Job: take the drive from a 10-tooth acetal pinion to a vertical steel shaft at 4:1, in a small toy gearbox.

Heights are from the shoulder where the shaft steps from 3 to 2 mm; the gear sits on the knurled 2 mm end above it.

- Pinion: module 0.5, 20°, profile shift +0.2, tips 6.15 across, axis 12.5 from the shaft's, teeth from 2.6 to 7.2.
- Under those teeth is a disc with face teeth, between 0.2 and 2.6. Its edge comes within 3.3 of our shaft's axis.
- A plastic neck round the shaft ends 0.1 below the shoulder, in a flat ring 3.9 inside and 6.4 outside. The gear rests on it when the shaft sinks.
- The gearbox ceiling is at 7.4, and its walls are 12 from the axis.

Any gate stub may stand 0.5 proud and must not rub. Stall torque on the shaft is 26 mN·m. Greased. 100,000 a year.

Forty teeth of module 0.5 give the ratio. The pinion is shifted by +0.2, so this gear takes -0.2 and the centre distance stays at 12.5. At stall a tooth carries 26 / 10 = 2.6 N, so a moulded PA6 gear 3 mm wide is ample, and it runs against acetal.

The height is set by the disc below. The teeth start at 3.4, which leaves 0.8 over it. A hub reaches down to the shoulder past the disc's edge. It is 5 across, so 0.8 remains there too. The same hub stands on the neck when the shaft sinks.

The hub's top is at 6.7, which leaves 0.7 under the ceiling for the gate stub. Gating on the hub, close to the axis, helps the gear to run true. Hollows 0.8 deep on both faces thin the web to 1.4. The bore is 1.98, a press fit.

CAD program (FreeCAD, mm):

```python
"""Spur gear. z = 0 is the underside of its teeth, 3.4 above the shaft's shoulder.

SPUR_Z, NECK_TOP, COVER_Z and PINION_Z are heights above the ground, where the shoulder lies at 36.9.
"""

import math
import FreeCAD as App
import Part
from FreeCAD import Vector

PIN_DRAFT = 0.5
KNURL_FIT = 0.02  # interference of a shaft before its knurl adds about 0.2
GATE_ROOM = 0.7
MODULE, SHIFT, BACKLASH = 0.5, 0.2, 0.1
SPUR_TEETH = 40
SHAFT_D = 2
SPUR_Z = 40.3
SPUR_W = 3
NECK_TOP = 36.8
COVER_Z = 44.3
SPUR_HUB = COVER_Z - GATE_ROOM - SPUR_Z  # top of the spur gear's hub, which carries its gate
PINION_Z = 14
PINION_W = 4.5
SHAFT_STEPS = (PINION_Z + PINION_W, NECK_TOP + 0.1)  # the shaft's two shoulders: the lower is for another pinion on the same shaft, the upper for this gear
Z = Vector(0, 0, 1)


def sin(degrees):
    return math.sin(math.radians(degrees))


def cos(degrees):
    return math.cos(math.radians(degrees))


def tan(degrees):
    return math.tan(math.radians(degrees))


def peg(at, way, d, length, draft=PIN_DRAFT):
    """Feature: a round post, d across where it starts, narrowing by draft."""
    if draft:
        return Part.makeCone(d / 2, d / 2 - length * tan(draft), length, at, way)
    return Part.makeCylinder(d / 2, length, at, way)


def lead_in(at, way, d, size=0.3):
    """Feature: a chamfer at the mouth of a hole."""
    return peg(at, way, d + 2 * size, size + 0.1, 45)


def involute(degrees):
    return tan(degrees) - math.radians(degrees)


def half_tooth(module, teeth, shift, r, thinner=0):
    """Half the angle that a 20 degree involute tooth fills at radius r, in radians."""
    pitch = module * teeth / 2
    at_pitch = (module * (math.pi / 2 + 2 * shift * tan(20)) - thinner) / (2 * pitch)
    return at_pitch + involute(20) - involute(math.degrees(math.acos(min(pitch * cos(20) / r, 1))))


def spur_teeth(z, teeth, shift, width, addendum, dedendum=1.25, module=MODULE, thinner=BACKLASH / 2):
    """Feature: spur teeth from z upward; one points along +x."""
    pitch = module * teeth / 2
    root, tip = pitch - module * (dedendum - shift), pitch + module * (addendum + shift)
    start = max(root, pitch * cos(20))
    middle = 0.6 * start + 0.4 * tip

    def at(k, way, r):
        angle = 360 * k / teeth + way * math.degrees(half_tooth(module, teeth, shift, r, thinner))
        return Vector(r * cos(angle), r * sin(angle), z)

    edges = []
    for k in range(teeth):
        if start > root:
            edges.append(Part.LineSegment(at(k, -1, root), at(k, -1, start)).toShape())
        edges.append(Part.Arc(at(k, -1, start), at(k, -1, middle), at(k, -1, tip)).toShape())
        edges.append(Part.LineSegment(at(k, -1, tip), at(k, 1, tip)).toShape())
        edges.append(Part.Arc(at(k, 1, tip), at(k, 1, middle), at(k, 1, start)).toShape())
        if start > root:
            edges.append(Part.LineSegment(at(k, 1, start), at(k, 1, root)).toShape())
        edges.append(Part.LineSegment(at(k, 1, root), at((k + 1) % teeth, -1, root)).toShape())
    return Part.Face(Part.Wire(edges)).extrude(Z * width)


def pressed_bore(z0, z1, d=SHAFT_D):
    bore = peg(Vector(0, 0, z0), Z, d - KNURL_FIT, z1 - z0, 0)
    return bore.fuse(lead_in(Vector(0, 0, z0), Z, d - KNURL_FIT, 0.2))


under = SHAFT_STEPS[1] - SPUR_Z
gear = spur_teeth(0, SPUR_TEETH, -SHIFT, SPUR_W, 1.05)
for z, way in ((0, Z), (SPUR_W, Z * -1)):
    gear = gear.cut(peg(Vector(0, 0, z), way, 16, 0.8, 5))
gear = gear.fuse(peg(Vector(0, 0, 1), Z * -1, 5, 1 - under))
gear = gear.fuse(peg(Vector(0, 0, 1), Z, 5, SPUR_HUB - 1))
gear = gear.cut(pressed_bore(under, 5))

result = gear.removeSplitter()
Part.show(result)
```
